Background: the blades of a pair of scissors are pressed together by drawing up the pivot, and stylists reset this themselves. The part to design does the drawing up. Heights are in mm from the face it clamps.

- It runs on an M3 x 0.35 screw, threaded from 1.35 to 3.35. Below that a square, 3.95 over its corners, stands up to 0.4.
- It clamps a spring plate's hub, 4.7 across, with up to about 44 N.
- Two sprung bumps on the plate, opposite each other at radius 3.15, press up with about 0.3 N. Each is 0.2 high, with a flat top 0.2 across. They must hold the part in steps of about 0.01 of travel.
- It sits in a recess 7.5 across and 1.7 deep, and may stand up to 2.5 above the rim.
- A pocket key, made to suit, turns it from above.
- It stays in sight, and hair must not catch on it.

One turn is 0.35 mm, so 36 detents give 0.35 / 36 = 0.0097 mm a step. They are 0.5 mm cones on the bumps' radius, spaced 0.55 mm apart, so a bump leaving one falls almost at once into the next.

A 4.1 mm pocket, 0.7 mm deep, clears the square. Above it the thread engages over about 1.9 mm, ample for 44 N.

The nut is 7.1 mm across and stands 1.65 mm above the recess, with a domed top for hair to slide over. Four notches, 1.2 mm wide and up to 0.8 mm deep, take the key. Their floors lie above the recess rim, so the key needn't reach inside.

It is turned and tapped from 303 stainless, which cuts well and needs no hardening at these loads. Notches and detents are milled, and the nut is polished.

The part in CadQuery (millimetres):

```python
"""Tension nut."""

import math
import cadquery as cq

NUT_FLOOR = 1.6
SQUARE_END = 2.2
THREAD_D = 3
THREAD_L = 2
RELIEF_W = 0.95
PLATE_T = 0.2
NUT_D, NUT_DOME, NUT_TURN, MOUTH_CHAMFER = 7.1, 0.5, -11, 0.1
POCKET_D, POCKET_DEPTH = 4.1, 0.7  # under the nut, clears the square
NOTCH_W, NOTCH_R, NOTCH_DEPTH = 1.2, 2.5, 0.8  # for the tension key
DETENTS, DETENT_R, DETENT_D, DETENT_ANGLE = 36, 3.15, 0.5, 120  # 0.01 a click
SCREW_END = SQUARE_END + RELIEF_W + THREAD_L
NUT_H = SCREW_END - NUT_FLOOR - PLATE_T
DETENT_DEPTH = DETENT_D / 2 / math.tan(math.radians(DETENT_ANGLE / 2))

r, mouth = THREAD_D / 2, THREAD_D / 2 + MOUTH_CHAMFER

# the dome is level at the mouth and falls by NUT_DOME to the rim
dome_w = NUT_D / 2 - mouth
dome_r = (dome_w**2 + NUT_DOME**2) / (2 * NUT_DOME)
half = math.asin(dome_w / dome_r) / 2
dome_mid = (mouth + dome_r * math.sin(half), NUT_H - dome_r * (1 - math.cos(half)))

nut = (
    cq.Workplane("XZ")
    .moveTo(mouth, NUT_H)
    .lineTo(r, NUT_H - MOUTH_CHAMFER)
    .lineTo(r, POCKET_DEPTH)
    .lineTo(POCKET_D / 2, POCKET_DEPTH)
    .lineTo(POCKET_D / 2, 0)
    .lineTo(NUT_D / 2, 0)
    .lineTo(NUT_D / 2, NUT_H - NUT_DOME)
    .threePointArc(dome_mid, (mouth, NUT_H))
    .close()
    .revolve(360, (0, 0, 0), (0, 1, 0))
)

notches = (
    cq.Workplane("XY", origin=(0, 0, NUT_H))
    .polarArray(NOTCH_R + 1, NUT_TURN, 360, 4)
    .slot2D(2 + NOTCH_W, NOTCH_W)
    .extrude(-NOTCH_DEPTH)
)

detent = cq.Solid.makeCone(DETENT_D / 2, 0, DETENT_DEPTH)
detents = (
    cq.Workplane("XY")
    .polarArray(DETENT_R, 0, 360, DETENTS)
    .eachpoint(lambda loc: detent.moved(loc))
)

result = nut.cut(notches).cut(detents)
```
